This part joins a replaceable rubber suction cup to a robot's vacuum stem. Heights are from the cup's flat top, z = 0, on the common axis.

- Cup: its top is flat from 8.6 to 13.7 mm diameter. Its bore is 6.2 mm, with a mouth rounded at 1.2 mm, and opens at z = -4.3 into a 9.0 mm recess.
- The cup goes on by hand, wetted, with at most 45 N. It must seal and stay on under 23 N of pull and 20 N of push.
- The workpiece can rise to z = -8.7; never touch it.
- Stem, from above: male G1/8, ISO 228-1, 7.5 mm of thread, 4 mm air bore. Its flat sealing ring bears from 10.5 to 13.5 mm diameter.
- Top no higher than z = +16.
- Tightened to 5 N m, also where nothing fits round the sides.
- Mass at most 7 g.
- Indoor use, some oil.
- 20,000 a year.

The sealing ring sets the width. It needs a flat face out to 13.5 mm, so I use 14 mm hexagon bar, which brings its own spanner flats. Turning gives the port face and thread in one chucking, square to each other.

Below the shoulder, a 7 mm neck stretches the 6.2 mm bore by 13% to seal it. An 8.8 mm barb with a square back takes the 23 N pull, and its 25° taper leads it into the bore. The spigot ends at z = -6.7, 2 mm clear of the work.

For tight places the air passage doubles as a socket for a 4 mm key. At 5 N m the neck sees 5000 × 3.5 / 189 = 93 MPa of shear across the socket's corners. Aluminium 6061-T6 takes about 160 MPa before yielding and keeps the part near 4.7 g; brass would weigh over 14 g.

The hexagon is 14 mm long, so the tapping drill's point stops above the neck.

CAD program (build123d, mm):

```python
"""Connector. Hexagon with the threaded port above and the barbed spigot below."""

from math import radians, tan
from build123d import *

PASSAGE_D = 4.1
HEX_AF = 14  # for a 14 mm spanner, ISO 691
HEX_LENGTH = 14
CORNER_D = 15.6  # the corners are skimmed to narrow lands
FACE_D = 13.7  # port face and shoulder
HEX_CHAMFER_ANGLE = 30
HEX_CHAMFER = (CORNER_D - FACE_D) / 2 * tan(radians(HEX_CHAMFER_ANGLE))
THREAD_D = 9.728
THREAD_PITCH = 25.4 / 28
THREAD_LENGTH = 8  # full thread
TAP_LEAD = 1.5  # pitches that the bottoming tap's chamfer leaves incomplete
TAPPED_DEPTH = round(THREAD_LENGTH + TAP_LEAD * THREAD_PITCH, 1)
COUNTERSINK_D = 10.2
TAP_DRILL_D = 8.8
TAP_DRILL_DEPTH = 11  # three pitches past the full thread
DRILL_POINT = 118
SPIGOT_LENGTH = 6.7  # its end stays 2 mm clear of the work at full stroke
NECK_D = 7  # bears 5 N m from a key pushed right in
NECK_LENGTH = 4.2
NECK_ROOT_R = 0.4
BARB_D = 8.8  # holds the cup with about 60 N dry and 45 N oiled
BARB_LAND = 0.5
BARB_ANGLE = 25  # lead-in: wetted, the cup snaps on under a thumb with about 30 N
BARB_EDGE_R = 0.2  # no sharp edge against the rubber
BARB_TIP_R = 0.4
BARB_TIP_D = BARB_D - 2 * (SPIGOT_LENGTH - NECK_LENGTH - BARB_LAND) * tan(radians(BARB_ANGLE))
SOCKET_AF = 4.05  # the whole passage is the socket for a 4 mm hexagon key, ISO 2936
SOCKET_TOP = HEX_LENGTH - TAP_DRILL_DEPTH  # open at both ends, so it keeps no chips
SOCKET_MOUTH_D = 4.9  # countersink that starts broach and key

drill_cone = TAP_DRILL_D / 2 / tan(radians(DRILL_POINT / 2))
spigot_end = Plane((0, 0, -SPIGOT_LENGTH), x_dir=(1, 0, 0), z_dir=(0, 0, -1))
root, edge, tip = (NECK_D / 2, 0), (BARB_D / 2, -NECK_LENGTH), (BARB_TIP_D / 2, -SPIGOT_LENGTH)
with BuildPart() as connector:
    # Hexagon, with skimmed corners and a chamfer at each end
    with BuildSketch():
        RegularPolygon(HEX_AF / 2, 6, major_radius=False)
    extrude(amount=HEX_LENGTH)
    with BuildSketch(Plane.XZ):
        Polygon((0, 0), (FACE_D / 2, 0), (CORNER_D / 2, HEX_CHAMFER), (CORNER_D / 2, HEX_LENGTH - HEX_CHAMFER),
                (FACE_D / 2, HEX_LENGTH), (0, HEX_LENGTH), align=None)
    revolve(axis=Axis.Z, mode=Mode.INTERSECT)

    # Neck and barb
    with BuildSketch(Plane.XZ) as spigot:
        Polygon((0, -SPIGOT_LENGTH), tip, (BARB_D / 2, -NECK_LENGTH - BARB_LAND), edge, (NECK_D / 2, -NECK_LENGTH),
                root, (BARB_D / 2, 0), (0, HEX_LENGTH / 2), align=None)
        for corner, radius in ((root, NECK_ROOT_R), (edge, BARB_EDGE_R), (tip, BARB_TIP_R)):
            fillet(spigot.vertices().sort_by_distance(corner)[0], radius)
    revolve(axis=Axis.Z)

    # Countersunk port, and the tapping hole with its drill cone
    with Locations((0, 0, HEX_LENGTH)):
        CounterSinkHole(THREAD_D / 2, COUNTERSINK_D / 2, TAPPED_DEPTH, counter_sink_angle=90)
        Hole(TAP_DRILL_D / 2, TAP_DRILL_DEPTH)
    with Locations((0, 0, HEX_LENGTH - TAP_DRILL_DEPTH)):
        Cone(0, TAP_DRILL_D / 2, drill_cone, align=(Align.CENTER, Align.CENTER, Align.MAX), mode=Mode.SUBTRACT)

    # Air passage, broached through as the key socket
    with Locations(spigot_end):
        CounterSinkHole(PASSAGE_D / 2, SOCKET_MOUTH_D / 2, counter_sink_angle=90)
    with BuildSketch(spigot_end):
        RegularPolygon(SOCKET_AF / 2, 6, major_radius=False)
    extrude(amount=-SPIGOT_LENGTH - SOCKET_TOP, mode=Mode.SUBTRACT)

result = connector.part
```
